A cleaning robot's mop roller must pull off its drive sideways by 8 mm for washing, while this shaft stays in the frame and turns it at 300 rpm with up to 2 N m. Measured outward from the roller's end face: the roller has a 10.25 mm square socket, 8 mm deep and slightly tapered; a 10 x 19 x 8 bearing lies from 2 to 10 mm; a 2 mm plate with a 15 mm hole follows; a pulley with 8 mm bore and an M3 set screw is centred at 18.5 mm, where its belt pulls with 130 N. Dirty water reaches all of it. Build 1,000 a year.

A square end slides into the socket and turns the roller with no fastener. It is 10 mm across flats and 7.8 mm long, and 7.5 mm of it enters the socket, so 8 mm of travel frees it. Its tip tapers, which helps staff to find the socket by feel.

Behind it a 13 mm collar rests against the bearing's inner ring. The seat is turned to 10.01 mm, so the ring is pressed on. From there the shaft drops to 8 mm for the pulley, with a flat 0.5 mm deep for the set screw.

The 8 mm end is the weakest section: 2 N m gives 20 MPa of shear, and the belt's 130 N at 6.5 mm from the step adds 17 MPa of bending. Stainless 303 carries that easily, resists the water and cuts well. The diameters are turned from bar, then square and flat are milled.

The part in CadQuery (millimetres):

```python
"""Drive stub. It stays in the frame with its pulley, and its square turns the roller."""

import cadquery as cq

ROLLER_L = 180
CHEEK_X = 100
CHEEK_T = 2
JOURNAL_D = 8
BELT_X = 108.5
SPINDLE_BEARING = (10, 19, 8)
DOG_D = 13
DOG_SQUARE = 10
DOG_L = 7.5

EDGE = 0.5

SPINDLE_X = CHEEK_X - SPINDLE_BEARING[2]
DOG_X, SQUARE_TO, DRIVE_END, FLAT_FROM = ROLLER_L / 2 - DOG_L, ROLLER_L / 2 + 0.3, BELT_X + 4.5, BELT_X - 4


def drive_stub_profile():
    """z counts from the roller's middle."""
    seat, shaft, step = SPINDLE_BEARING[0] / 2 + 0.005, JOURNAL_D / 2, CHEEK_X + CHEEK_T  # 10 m5 for the 3800 bearing
    return [
        (0, DOG_X),
        (DOG_SQUARE / 2 - EDGE, DOG_X),
        (DOG_D / 2, DOG_X + 2),
        (DOG_D / 2, SPINDLE_X),
        (seat, SPINDLE_X),
        (seat, step - EDGE),
        (seat - EDGE, step),
        (shaft, step),
        (shaft, DRIVE_END - EDGE),
        (shaft - EDGE, DRIVE_END),
        (0, DRIVE_END),
    ]


stub = cq.Workplane("YZ").polyline(drive_stub_profile()).close().revolve(360, (0, 0), (0, 1))

around_square = (
    cq.Workplane("XY", origin=(0, 0, DOG_X))
    .rect(2 * DOG_D, 2 * DOG_D)
    .rect(DOG_SQUARE, DOG_SQUARE)
    .extrude(SQUARE_TO - DOG_X)
)
flat = cq.Workplane("XY", origin=(JOURNAL_D / 2 - 0.5, 0, FLAT_FROM)).box(
    10, 20, DRIVE_END - FLAT_FROM, centered=(False, True, False)
)

result = stub.cut(around_square).cut(flat)
```
